Rear wall of a robot's torso frame; a similar wall stands in front. Datum: centre line, height 0 at the lowest edge; (x, height) in mm.

- Edges of mounts on its inner face, M4: neck (±22, 291); waist (±66; 10, 102, 124); shoulders (±140.8, 219), (±127.6, 238), (±120.7, 247).
- Shoulder dowels, 5 mm: (±147.1, 210), (±115.5, 255).
- Outside: 4.3 kg battery, M5 (±40; 68, 284); shell, M3 (±112; 180, 232); clips, M3 (±131, 218).
- Inside, M3: power board (±45; 141, 251); cable clamp (±32, 69); clips (±88, 265).
- Battery leads pass at x −28 and −9, height 246 to 272.
- Six cables, 56 wide, go backward below height 58.
- Each arm's tilt, 241 N m in this plane, is shared equally with the front wall.
- 40 a year.

Every neighbour bears on one of two parallel faces, so a flat 5 mm plate of 7075-T6 does it. The outline and windows are laser-cut; countersinks, threads and dowel holes follow in a jig.

The dowels set the thickness. Half of 241 N m over their 55 mm spacing is 2.2 kN each, or 88 MPa on a 5 × 5 mm bearing area. Their holes are reamed together with the shoulder mounts, so both dowels carry. At the shoulders the screws only hold the plate on.

Two 18 mm legs run down to the waist mounts. The gap between them starts at height 58 and is 112 mm wide, so the cables can swing back under the edge. A central window, 68 × 124 mm, passes the battery leads straight to the power board. Three more windows take out metal where nothing is fixed. The frame's M4 screws are countersunk flush, which leaves the outer face free for the battery.

The part in CadQuery (millimetres):

```python
"""Back plate. Its lowest edge, height 0, lies at z = 1160; its inner face lies at y = 60 and its outer face at y = 65."""

import math
import cadquery as cq

SNUG = 0.02  # hardened pins and bearing rings in their seats
CLEAR, SUNK = 4.5, 8.96  # M4 countersunk screws: clearance hole and head


def both_halves(half):
    """The corners of an outline that is symmetric about u = 0, from those on its +u side."""
    return [*half, *((-c[0], *c[1:]) for c in reversed(half) if c[0])]


PROUD = 2  # output bearing beyond the housing's face
FLANGE_T = 8
MOUNT_IN = 59 + 3
FRAME_HALF, FRAME_T = 60, 5  # front and back plates
SHOULDER = (239, 1439)  # roll axis, (x, z)
SHOULDER_RISE, SHOULDER_REACH = math.radians(35), 108
FRAME_TOP, NECK_MOUNT_T = 1457, 12
SHOULDER_EDGE, SHOULDER_MIDDLE = (7, 30, 42), -FLANGE_T - 1 - PROUD + FLANGE_T / 2  # screws along the shoulder mount's edges, and their level
FRAME_DOWEL = 5  # flush with the plate's outer face
SHOULDER_DOWELS = (-4, 51)  # at both ends of these edges they take the arm's tilt into the plates
WAIST_EDGE, NECK_EDGE = (1170, 1262, 1284), 22


def pairs(*spots):
    return [(s * x, z) for x, z in spots for s in (1, -1)]


def on_shoulder(t):
    """The (x, z) of a spot on the shoulder mount's edge; t points up and inward."""
    c, s = math.cos(SHOULDER_RISE), math.sin(SHOULDER_RISE)
    along = SHOULDER_MIDDLE - SHOULDER_REACH
    return SHOULDER[0] + along * c - t * s, SHOULDER[1] + along * s + t * c


WAIST_SPOTS = [(MOUNT_IN + FLANGE_T / 2, z) for z in WAIST_EDGE]
SHOULDER_SPOTS = [on_shoulder(t) for t in SHOULDER_EDGE]
NECK_SPOT = (NECK_EDGE, FRAME_TOP - NECK_MOUNT_T / 2)
FRAME_SCREWS = pairs(NECK_SPOT, *WAIST_SPOTS, *SHOULDER_SPOTS)
DOWELS = pairs(*(on_shoulder(t) for t in SHOULDER_DOWELS))

BACK = FRAME_HALF + FRAME_T
BACK_SCREWS = pairs((112, 1392), (112, 1340))
BATTERY = (200, 76, 1236, 1436)  # width, depth, bottom, top
BATTERY_SCREWS = pairs((40, BATTERY[2] - 8), (40, BATTERY[3] + 8))
POWER_HOLES = (90, 110)
POWER_Z = 1356
POWER_SCREWS = pairs(*((POWER_HOLES[0] / 2, POWER_Z + s * POWER_HOLES[1] / 2) for s in (1, -1)))
TORSO_CLAMP = pairs((32, 1229))  # upper end of the waist's loom
TORSO_CLIP = pairs((131, 1378))  # inner end of the shoulder's loop
CONDUIT_CLIP = pairs((88, 1425))  # inner end of the conduit
PLATE_HALF = [(74, 1160, 4), (74, 1290, 20), (157, 1366, 8), (120, 1421, 10), (46, FRAME_TOP, 10)]
PLATE_WINDOWS = [[(54, 1402, 4), (62, 1356, 4), (102, 1356, 4), (102, 1404, 4), (62, 1430, 4)]]


def along_y(corners):
    """An outline from corners (x, z, radius), extruded through the plate's thickness."""
    body = (
        cq.Workplane("XZ", origin=(0, FRAME_HALF, 0))
        .polyline([c[:2] for c in corners])
        .close()
        .extrude(-FRAME_T)
    )
    for x, z, radius in corners:
        corner = cq.selectors.NearestToPointSelector((x, FRAME_HALF + FRAME_T / 2, z))
        body = body.edges(corner).fillet(radius)
    return body


def side_windows():
    return [[(s * u, v, r) for u, v, r in window] for window in PLATE_WINDOWS for s in (1, -1)]


windows = [*side_windows(), both_halves([(50, 1240, 6), (50, 1288, 6)]), both_halves([(34, 1312, 6), (34, 1436, 6)])]

plate = along_y(both_halves([(56, 1218, 10), (56, 1160, 4), *PLATE_HALF]))
for window in windows:
    plate = plate.cut(along_y(window))

# the outer face, seen from behind; all holes are in pairs about x = 0
outer_face = cq.Workplane(cq.Plane(origin=(0, BACK, 0), xDir=(-1, 0, 0), normal=(0, 1, 0)))

result = (
    plate.copyWorkplane(outer_face)
    .pushPoints(FRAME_SCREWS)
    .cskHole(CLEAR, SUNK, 90)
    .pushPoints(DOWELS)
    .hole(FRAME_DOWEL + SNUG)
    .pushPoints(BATTERY_SCREWS)
    .hole(5)
    .pushPoints([*BACK_SCREWS, *POWER_SCREWS, *TORSO_CLAMP, *TORSO_CLIP, *CONDUIT_CLIP])
    .hole(3)
)
```
